This plate carries a turning tool spindle up and down inside a robot head. Datum: middle of its two guide blocks, (across, up), across counting to the left as seen from the front.

Behind: the blocks, centred at ±28, 27 wide, 45.4 high, M3 threads on 20 x 20 mm; a belt clamp with M3 threads at (0, 11.5) and (0, 20.5), flush with the blocks; a sensor that finds a steel M4 screw head at (20, 31).

In front: a spindle housing 40 wide and 30 high, its foot at -28. Its M4 threads are at heights -21 and -9, 14 mm either side of its centre. That centre is at +14 on one head and -14 on the other. On top, at height 39, a motor shelf takes M4 screws above the same two lines.

Head walls stand at ±42.5. At the stroke's ends a sheet lies at -30 and a shaft at +59. Tools weigh 3 kg, up to 98 mm ahead of the housing's seat; the belt pulls 125 N. 400 a year.

One plate should serve both heads, though their spindles are offset to opposite sides. So the housing and shelf screws get three columns, at -28, 0 and +28 mm, and each head uses two of them.

It is milled from 6061, 83 x 67 x 8 mm. That leaves 1 mm to each head wall and 2 mm to the sheet at the bottom. The housing's screws go in from behind and are countersunk, because a guide block lies flat over two of them.

The housing hides one of the four screws of the nearer block, on either head. Each block is therefore held by three M3 screws in counterbores.

With 3 kg accelerated at 3 m/s², 38 N pulls 98 mm ahead of the seat. Each upper housing screw then takes about 38 x 98 x 19/(19² + 7²)/2 = 86 N, little for M4.

The shelf's M4 threads run 10 mm down into the top edge, where the 8 mm leaves 2 mm of metal on each side.

The part in CadQuery (millimetres):

```python
"""Z slide."""

import cadquery as cq

PITCH = {3: 0.5, 4: 0.7, 5: 0.8, 6: 1, 8: 1.25}
CLEARANCE = {3: 3.4, 4: 4.5, 5: 5.5, 6: 6.6, 8: 9}
COUNTERBORE = {3: 6, 4: 8, 5: 9.5}
SUNK_HEAD = 2.24  # ISO 10642 head, in diameters
RAIL_U = 28
BLOCK_H = 13
BLOCK_HOLES = 20
JAW_SCREWS = 9
FLAG_S = 31
FLAG_U = 20
BLOCK_SCREWS = [(ds * BLOCK_HOLES / 2, du * RAIL_U + dv * BLOCK_HOLES / 2) for du in (-1, 1) for ds in (-1, 1) for dv in (-1, 1)]
AXES = {  # belt jaw off the carriage's middle, homing end
    "Z": dict(jaw=16, home=1),
}
SLIDE_T, SLIDE_HALF, SLIDE_LOW, SLIDE_HIGH = 8, 41.5, -28, 39
SHAFT_X = 14
HOUSING_SCREWS_Z = (7, 19)


def sunk_head(m):
    """Diameter of a countersink's mouth."""
    return SUNK_HEAD * m + 0.04


def clamp_screws(s=0):
    return [(s + k * JAW_SCREWS / 2, 0) for k in (-1, 1)]


SLIDE_HOLES_U = (-2 * SHAFT_X, 0, 2 * SHAFT_X)
SLIDE_SCREWS = [(s, u) for s, u in BLOCK_SCREWS if s > 0 or abs(u) > RAIL_U]  # three to a block: the fourth would lie under the spindle housing


def make_z_slide():
    """Drilled for the spindle to either side of its middle, so that it serves both heads.

    From the middle of the guide blocks x is up and y across, to the left as seen from the front; z is forward, with the plate's back at 13.
    """
    a = AXES["Z"]
    housing_screws = [(SLIDE_LOW + dz, u) for dz in HOUSING_SCREWS_Z for u in SLIDE_HOLES_U]
    end_holes = [(u, 0) for u in SLIDE_HOLES_U]
    return (
        cq.Workplane("XY", origin=((SLIDE_LOW + SLIDE_HIGH) / 2, 0, BLOCK_H))
        .box(SLIDE_HIGH - SLIDE_LOW, 2 * SLIDE_HALF, SLIDE_T, centered=(True, True, False))
        # front: belt clamp, homing flag and guide blocks
        .faces(">Z")
        .workplane(origin=(0, 0, 0))
        .pushPoints(clamp_screws(a["jaw"]))
        .cskHole(CLEARANCE[3], sunk_head(3), 90)
        .pushPoints([(a["home"] * FLAG_S, FLAG_U)])
        .hole(4)
        .pushPoints(SLIDE_SCREWS)
        .cboreHole(CLEARANCE[3], COUNTERBORE[3], 3)
        # back: spindle housing
        .faces("<Z")
        .workplane(origin=(0, 0, 0))
        .pushPoints(housing_screws)
        .cskHole(CLEARANCE[4], sunk_head(4), 90)
        # upper end: blind M4 threads, drilled three pitches deeper
        .faces(">X")
        .workplane(origin=(0, 0, BLOCK_H + SLIDE_T / 2))
        .pushPoints(end_holes)
        .hole(4, 10)
        .pushPoints(end_holes)
        .hole(4 - PITCH[4], 10 + 3 * PITCH[4])
    )


result = make_z_slide()
```
